First link of an assembly robot. Datum: shoulder axis, z 0 at the arm's underside, x toward the elbow; mm.

- Shoulder shaft Ø25, key 8 x 7 x 32, 60 N m peak, no play. Fixed parts there lie at z -1 and 56, and 41 behind the axis.
- Elbow at x 250: bearing 20 x 42 x 8 from z 1.5; two bearings 30 x 47 x 9 from z 40, on 0.3 of shims. Between them the forearm, z 10 to 30, turns 140° each way.
- Elbow drive on z 55: Ø68, three M4 on Ø58, Ø4 pin.
- Gearmotor, Ø40 at the arm's height, at x 100.4: face at z 8, shaft down to a belt under the arm, pilot Ø20, four M4 on Ø32, adjustable by 1.5 each way along x.
- Cover above: 53.6 inside, M3 screws at x 142.5 and 197, z 59.
- On the sides: a stop bumper Ø10 on each at x 43, z 28, sunk 10; a home vane at -y, two M3 at x -6 and 6, z 18.5.
- Below: belt guard, M4 at x 68, y -14 and 14, and at x 184; wrist sensor, M3 at x 215 and 223; cable hole Ø10 at x 150.
- Under the cover: M4 earth screw, from above, at x 135, y 10.
- Bending at mid-arm: 20 N m.
- 200 a year.

A hollow link with a fork at its end suits casting, and at 200 a year a sand pattern is the tool that pays. I choose A356 for low swinging mass.

The arm is 56 mm wide and 55 high, which leaves 1 mm above and below at the shoulder. A pocket 44 mm wide takes the gearmotor and leaves 6 mm walls and an 8 mm floor. Two walls 47 mm high would carry 20 N m alone at 20,000/4,418 = 4.5 N/mm². Slots in the floor let the motor slide.

The root is slit 2 mm wide, and two M8 screws clamp it on the shaft. The clamp removes play; a keyway backs it up.

At the elbow the tines are 8 and 18 mm thick. The faces between them stay as cast, with draft, since the forearm has 2 mm below it and 7 above. The bearing seats are bored. A pad 8 mm high on top takes the cover's screws.

The part in CadQuery (millimetres):

```python
"""Upper arm."""

import math
import cadquery as cq

UP, DOWN = (0, 0, 1), (0, 0, -1)
PLUS_Y = (0, 1, 0)
MINUS_Y = (0, -1, 0)
PITCH = {3: 0.5, 4: 0.7, 5: 0.8, 6: 1, 8: 1.25, 10: 1.5}
TAP_DRILL = {3: 2.5, 4: 3.3, 5: 4.2, 6: 5, 8: 6.8}
CLEARANCE = {3: 3.4, 4: 4.5, 5: 5.5, 6: 6.6, 8: 9, 10: 11}
COUNTERBORE = {3: 6.2, 4: 8, 5: 10, 6: 11, 8: 14, 10: 17.5}
DRILL_POINT = 140
SNUG = 0.015
SHEET = 1.21

UPPER_ARM = 250
DRAFT = 1.2
BELT_TAKE_UP = 1.5
MOTOR_PCD = 32
MOTOR_PILOT = 20
PIN_L = 12
SHOULDER_LOWER = (25, 47, 12)  # angular contact 7005
ARM_H = 55
ARM_W = 56
ARM_ROOT = -28
ARM_CORNER = 4
LOWER_TINE, UPPER_TINE, ELBOW_BOSS, TINE_LEAD = 8, 37, 67, 0.7  # the fork is left as cast, so its lower tine stands 2 clear of the forearm
FORK_NOSE = [(170, ARM_W / 2), (205, 12.5), (208, 0)]
PAD_FROM, PAD_TO, PAD_H = 128, 205, 8
ARM_FLOOR, WRIST_MOTOR_X, ARM_POCKET_W, ARM_POCKET_TAPER, ARM_POCKET_END = 8, 100.4, 44, 158, (192, 10)
SHOULDER_KEY = (8, 7, 32)
HUB_KEYWAY = SHOULDER_LOWER[0] / 2 + 3.3  # how far from the axis a hub's keyway reaches (DIN 6885)
SLIT = 2
ELBOW_UPPER, ELBOW_LOWER = (30, 47, 9), (20, 42, 8)  # two 7906 back to back, and a 16004
ELBOW_UPPER_SEAT, ELBOW_LOWER_SEAT, ELBOW_UPPER_WAY, ELBOW_LOWER_WAY = 40, 1.5, 44, 38
ELBOW_SHIM = (41, 46.8, 0.3)  # under the 7906 pair, picked to the pair's measured width, so that the housing clamps the outer rings
ELBOW_SHIM_SEAT = ELBOW_UPPER_SEAT - ELBOW_SHIM[2]
BUMPER_SUNK = 10
BUMPER_HOLE = 11
VANE_Z = 3
HOOD_IN = ARM_W / 2 - SHEET
HOOD_LOW_SCREWS = (142.5, 197)
HOOD_LOW_Z = 4
GEARHEAD_TURN = 25  # so that a key reaches each screw past the gearmotor's belt under the arm
ELBOW_FEET = (58, 3, 60)  # circle, count, first angle
PIN_D = 4  # a spring pin takes each housing's torque


def circle(d, count, first=0, centre=(0, 0)):
    angles = [math.radians(first + 360 * k / count) for k in range(count)]
    return [(centre[0] + d / 2 * math.cos(a), centre[1] + d / 2 * math.sin(a)) for a in angles]


def rod(d, z0, z1, at=(0, 0)):
    return cq.Workplane("XY", origin=(*at, z0)).circle(d / 2).extrude(z1 - z0)


def seat(d, z0, z1, at=(0, 0), lead=0.4):
    """A bore from its mouth at z0 down to its shoulder at z1, with a lead-in."""
    return (
        cq.Workplane("XZ")
        .polyline([(0, z0), (d / 2 + lead, z0), (d / 2, z0 - lead), (d / 2, z1), (0, z1)])
        .close()
        .revolve(360, (0, 0), (0, 1))
        .translate((*at, 0))
    )


def point(d, depth):
    """The depth of a drill's tip."""
    return depth + d / 2 / math.tan(math.radians(DRILL_POINT / 2))


def plain(d, depth):
    return [(d / 2, 0), (d / 2, depth), (0, depth)]


def tapped(m, thread):
    """A blind threaded hole. Threads stand at their major diameter."""
    d, depth = TAP_DRILL[m], round(thread + 3 * PITCH[m], 1)
    return [(m / 2, 0), (m / 2, thread), (d / 2, thread), (d / 2, depth), (0, point(d, depth))]


def drill(body, wall, at, way):
    """Cuts like holes: their wall as (radius, depth), their mouths and the way into the metal."""
    cutter = cq.Workplane("XZ").polyline([(0, 0), *wall]).close().revolve(360, (0, 0), (0, 1)).val()
    for p in at:
        body = body.cut(cutter.moved(cq.Plane(origin=p, normal=way).location))
    return body


def fork_gap():
    """The room between the tines; it opens a little toward both sides, for draft."""
    w, draft = ELBOW_BOSS / 2 + 1, math.tan(math.radians(DRAFT))
    (x0, y0), (x1, y1), tip = FORK_NOSE
    x_side = x0 - (w - y0) * (x1 - x0) / (y0 - y1)
    across = (
        cq.Workplane("YZ")
        .polyline([
            (0, LOWER_TINE), (w, LOWER_TINE - w * draft), (w, UPPER_TINE + w * draft),
            (0, UPPER_TINE), (-w, UPPER_TINE + w * draft), (-w, LOWER_TINE - w * draft),
        ])
        .close()
        .extrude(UPPER_ARM + w)
    )
    return (
        cq.Workplane("XY")
        .polyline([
            (UPPER_ARM + w, w), (x_side, w), (x1, y1), tip,
            (x1, -y1), (x_side, -w), (UPPER_ARM + w, -w),
        ])
        .close()
        .extrude(ARM_H)
        .edges("|Z")
        .filter(lambda e: abs(e.Center().x - x1) < 0.01)
        .fillet(5)
        .intersect(across)
    )


def arm_pocket():
    w = ARM_POCKET_W / 2
    x0 = WRIST_MOTOR_X - BELT_TAKE_UP
    x1, y1 = ARM_POCKET_END
    return (
        cq.Workplane("XY", origin=(0, 0, ARM_FLOOR))
        .moveTo(x0, -w)
        .lineTo(ARM_POCKET_TAPER, -w)
        .lineTo(x1, -y1)
        .lineTo(x1, y1)
        .lineTo(ARM_POCKET_TAPER, w)
        .lineTo(x0, w)
        .threePointArc((x0 - w, 0), (x0, -w))
        .close()
        .extrude(ARM_H + PAD_H - ARM_FLOOR)
        .edges("|Z")
        .filter(lambda e: abs(e.Center().x - ARM_POCKET_TAPER) < 0.01)
        .fillet(20)
        .edges("|Z")
        .filter(lambda e: abs(e.Center().x - x1) < 0.01)
        .fillet(7)
    )


elbow = (UPPER_ARM, 0)
w, c = ARM_W / 2, ARM_CORNER
arm = (
    cq.Workplane("XY")
    .moveTo(UPPER_ARM, w)
    .lineTo(ARM_ROOT + c, w)
    .lineTo(ARM_ROOT, w - c)
    .lineTo(ARM_ROOT, c - w)
    .lineTo(ARM_ROOT + c, -w)
    .lineTo(UPPER_ARM, -w)
    .threePointArc((UPPER_ARM + w, 0), (UPPER_ARM, w))
    .close()
    .extrude(ARM_H)
)
arm = arm.union(rod(ELBOW_BOSS, UPPER_TINE, ARM_H, elbow))
arm = arm.union(
    cq.Workplane("XY", origin=((PAD_FROM + PAD_TO) / 2, 0, ARM_H))
    .rect(PAD_TO - PAD_FROM, 2 * HOOD_IN)
    .extrude(PAD_H)
)
arm = arm.cut(fork_gap()).cut(arm_pocket())

# slots in which the gearmotor slides to tension its belt
pilot_d, screw_d = MOTOR_PILOT + 0.2, CLEARANCE[4]
arm = arm.cut(
    cq.Workplane("XY", origin=(WRIST_MOTOR_X, 0, 0))
    .slot2D(pilot_d + 2 * BELT_TAKE_UP, pilot_d)
    .extrude(ARM_FLOOR)
)
arm = arm.cut(
    cq.Workplane("XY")
    .pushPoints(circle(MOTOR_PCD, 4, 45 + GEARHEAD_TURN, centre=(WRIST_MOTOR_X, 0)))
    .slot2D(screw_d + 2 * BELT_TAKE_UP, screw_d)
    .extrude(ARM_FLOOR)
)

# shoulder clamp
arm = arm.cut(seat(SHOULDER_LOWER[0], ARM_H, 0))
arm = arm.cut(cq.Workplane("XY").box(HUB_KEYWAY, SHOULDER_KEY[0], ARM_H, centered=(False, True, False)))
arm = arm.cut(
    cq.Workplane("XY", origin=(ARM_ROOT, 0, 0)).box(-ARM_ROOT, SLIT, ARM_H, centered=(False, True, False))
)

# elbow bearings
arm = arm.cut(rod(ELBOW_UPPER_WAY, UPPER_TINE - 1, ARM_H, elbow))
arm = arm.cut(seat(ELBOW_UPPER[1], ARM_H, ELBOW_SHIM_SEAT, elbow))
arm = arm.cut(rod(ELBOW_LOWER_WAY, 0, LOWER_TINE, elbow))
arm = arm.cut(seat(ELBOW_LOWER[1] - SNUG, LOWER_TINE, ELBOW_LOWER_SEAT, elbow, TINE_LEAD))

# bumpers and hood screws, on both sides
for side, way in ((1, MINUS_Y), (-1, PLUS_Y)):
    arm = drill(arm, plain(BUMPER_HOLE, BUMPER_SUNK), [(43, side * ARM_W / 2, 28)], way)
    arm = drill(arm, tapped(3, 6.5), [(x, side * HOOD_IN, ARM_H + HOOD_LOW_Z) for x in HOOD_LOW_SCREWS], way)

# clamp screws: counterbored on +y, threaded on -y
grip, head = (ARM_W - SLIT) / 2, 8.5
clamp_wall = [(COUNTERBORE[8] / 2, 0), (COUNTERBORE[8] / 2, head), (CLEARANCE[8] / 2, head), (CLEARANCE[8] / 2, grip), (0, grip)]
arm = drill(arm, clamp_wall, [(-18.5, ARM_W / 2, z) for z in (11.5, 45.5)], MINUS_Y)
arm = drill(arm, plain(8, grip), [(-18.5, -ARM_W / 2, z) for z in (11.5, 45.5)], PLUS_Y)

# guard, cable, earth, vane and flat sensor
arm = drill(arm, tapped(4, 8), [(68, 14, 0), (68, -14, 0), (184, 0, 0)], UP)
arm = drill(arm, plain(10, ARM_FLOOR), [(150, 0, 0)], UP)
arm = drill(arm, plain(4, ARM_FLOOR), [(135, 10, 0)], UP)
arm = drill(arm, tapped(3, 8), [(x, -ARM_W / 2, VANE_Z + 15.5) for x in (6, -6)], PLUS_Y)
arm = drill(arm, plain(3, LOWER_TINE), [(x, 0, 0) for x in (215, 223)], UP)

# the elbow housing's screws and pin
arm = drill(arm, tapped(4, 10), [(x, y, ARM_H) for x, y in circle(*ELBOW_FEET, centre=elbow)], DOWN)
pin_depth = PIN_L / 2 + 0.5
pin_wall = [(PIN_D / 2, 0), (PIN_D / 2, pin_depth), (0, point(PIN_D, pin_depth))]
arm = drill(arm, pin_wall, [(UPPER_ARM + ELBOW_FEET[0] / 2, 0, ARM_H)], DOWN)

result = arm
```
